- Turned by a knob, this part lifts a mower's cutter to eight heights, 5 mm apart and 40 degrees apart; clockwise from above raises it.
- Datum: its axis; z = 0 on the chassis shoulder that it stands on, 18 mm across.
- Below: a fixed peg, 8.5 to 8.7 mm across and 10 mm high.
- Cutter's finger: comes in from the side at 180 degrees, ends 16 mm from the axis, rounded underneath with 2 mm radius. Its underside must stand at z = 9 to 44.
- It rests with up to 16 N, and takes 20 N to lift. Vibration must not turn the cam.
- Deck: underside at z = 66.5; bore 12.5 mm there, narrowing to 12.3 mm at z = 74.4. An O-ring 12 x 2 sits above that, in a seat 15.3 mm across up to z = 77, and is pushed on from above.
- Knob: D-shaped socket of 10 mm, flat 3.5 mm from the axis, up to z = 86; held by a 2.9 mm screw. On the deck, stops end the knob's turn at the lowest and the highest setting, and a ball plunger clicks into it at each height.
- A circuit board's edge is 28 mm from the axis.
- 20,000 a year.

The finger slides on this part under load without grease, so I mould it in acetal.

The ramp is a curved wall at 20 mm radius, with a level land 10 degrees long for each height. On a land the cutter's weight has no slope to push on, so it can't turn the cam. The knob's ball plunger holds it there against vibration. Between lands the wall climbs 5 mm in 30 degrees, which is 10.5 mm of path, or 25 degrees. Lifting 20 N there takes about 0.3 N m by hand. The deck's stops end the turn at the lowest and the highest setting, and the end lands, 8 degrees longer than the others, reach 13 degrees past those settings, so the finger can't run off.

The foot is a disc 3.5 mm thick, about 45 mm across, clear of the board. The stem is hollow from below, which keeps its walls even and lets it turn on the peg. A web 2 mm thick closes it under the knob's screw hole, so no water runs through.

The 12 mm journal passes the deck and ends in an 18 degree lead-in, 2.4 mm long, over which the O-ring slides without being cut. A wider shoulder stays 0.3 mm under the deck and keeps the cam down.

The model, in CadQuery:

```python
"""Height cam, drawn about its own axis and set to a cut of 40 mm.

z runs up from the lawn: the chassis shoulder, z = 0 in the brief, is at CAM_Z = 116 here.
"""

import math
import cadquery as cq

WALL = 3.5  # of the cam's foot, and of the deck
DECK_Z = 186
CUT_HEIGHT = 40
CUT_RANGE = (20, 55)
CAM_Z = 116
RAMP_R = 20
RAMP_LEAD = 45
RAMP_LAND, RAMP_RUN_OUT = 10, 8  # degrees: the level land of each height; more of it at both ends
FOLLOWER_Z, FOLLOWER_R = 107, 2
JOURNAL_D, CAM_END, NECK_TOP = 12, (10, 3.5, 202), 193  # the end's diameter, flat and top
LEAD_IN = 18
CAM_LEAD = 2.4
CAM_TIP = JOURNAL_D - 2 * CAM_LEAD * math.tan(math.radians(LEAD_IN))
HEIGHT_STEP = 5
BOSS = {4.2: (8.5, 3.3, 4.8), 2.9: (6.4, 2.3, 3.3), 2.2: (4.8, 1.75, 2.6)}


def tan(degrees):
    return math.tan(math.radians(degrees))


def post(z0, z1, d, draft=0.5):
    """A boss, pin or hole from its root at z0 to its tip at z1, where it is d across."""
    length = abs(z1 - z0)
    way = cq.Vector(0, 0, math.copysign(1, z1 - z0))
    return cq.Workplane(obj=cq.Solid.makeCone(d / 2 + length * tan(draft), d / 2, length, cq.Vector(0, 0, z0), way))


def turned(profile):
    """A profile of corners (r, z) turned about z."""
    return cq.Workplane("XZ").polyline(profile).close().revolve(360, (0, 0), (0, 1))


def flatted(d, flat, z0, z1, draft=0.0):
    """A round with one flat toward +x; d and flat hold at z1."""
    kept = (
        cq.Workplane("XZ")
        .polyline([(-d, z0), (flat + (z1 - z0) * tan(draft), z0), (flat, z1), (-d, z1)])
        .close()
        .extrude(d, both=True)
    )
    return post(z0, z1, d, draft).intersect(kept)


def stairs():
    """All that lies under the ramp: a level land for each cutting height, on which the cutter's weight can't turn the cam, and a slope to the next."""
    heights, sections = range(CUT_RANGE[0], CUT_RANGE[1] + 1, HEIGHT_STEP), []
    for height in heights:
        for hand, end in ((-1, heights[0]), (1, heights[-1])):
            turn = (height - CUT_HEIGHT) * 360 / RAMP_LEAD + hand * (RAMP_LAND / 2 + RAMP_RUN_OUT * (height == end))
            top, lean = height + FOLLOWER_Z - FOLLOWER_R, 0.8 * hand * (height == end)  # the lean drafts its two ends
            corners = ((-4, lean, CAM_Z), (5, lean, CAM_Z), (5, 0, top), (-4, 0, top))
            section = cq.Wire.makePolygon([cq.Vector(RAMP_R + r, v, z) for r, v, z in corners], close=True)
            sections.append(section.rotate(cq.Vector(0, 0, 0), cq.Vector(0, 0, 1), 180 + turn))
    return cq.Workplane(obj=cq.Solid.makeLoft(sections, True))


crest, shoulder = CUT_RANGE[1] + FOLLOWER_Z, NECK_TOP + 0.3
end, flat, top = CAM_END

# the journal, and its lead-in for the seal
journal = (
    turned([
        (0, DECK_Z - 5),
        (JOURNAL_D / 2 + (shoulder - DECK_Z + 5) * tan(0.75), DECK_Z - 5),
        (JOURNAL_D / 2, shoulder),
        (CAM_TIP / 2, shoulder + CAM_LEAD),
        (0, shoulder + CAM_LEAD),
    ])
    .edges("%CIRCLE")
    .filter(lambda edge: abs(edge.Center().z - shoulder) < 0.01)
    .fillet(2)
)

cam = (
    turned([(RAMP_R - 1.8, CAM_Z + 1), (RAMP_R + 1.8, CAM_Z + 1), (RAMP_R + 1.3, crest), (RAMP_R - 1.3, crest)])
    .intersect(stairs())
    .union(post(CAM_Z, CAM_Z + WALL, 2 * RAMP_R + 4.5, 2))
    .union(post(CAM_Z + 1, DECK_Z - WALL - 0.3, JOURNAL_D + 1.2, 0.75))
)
# the roots of stem and ramp
cam = (
    cam.edges("%CIRCLE")
    .filter(lambda edge: abs(edge.Center().z - CAM_Z - WALL) < 0.01 and edge.radius() < RAMP_R - 1)
    .fillet(1.2)
)

result = (
    cam.union(journal)
    .union(flatted(end, flat, NECK_TOP, top, 0.75))
    .cut(post(CAM_Z - 1, DECK_Z + 4.5, 7.7))
    .cut(post(top + 1, top - 9.5, BOSS[2.9][1] - 0.1))
)
```
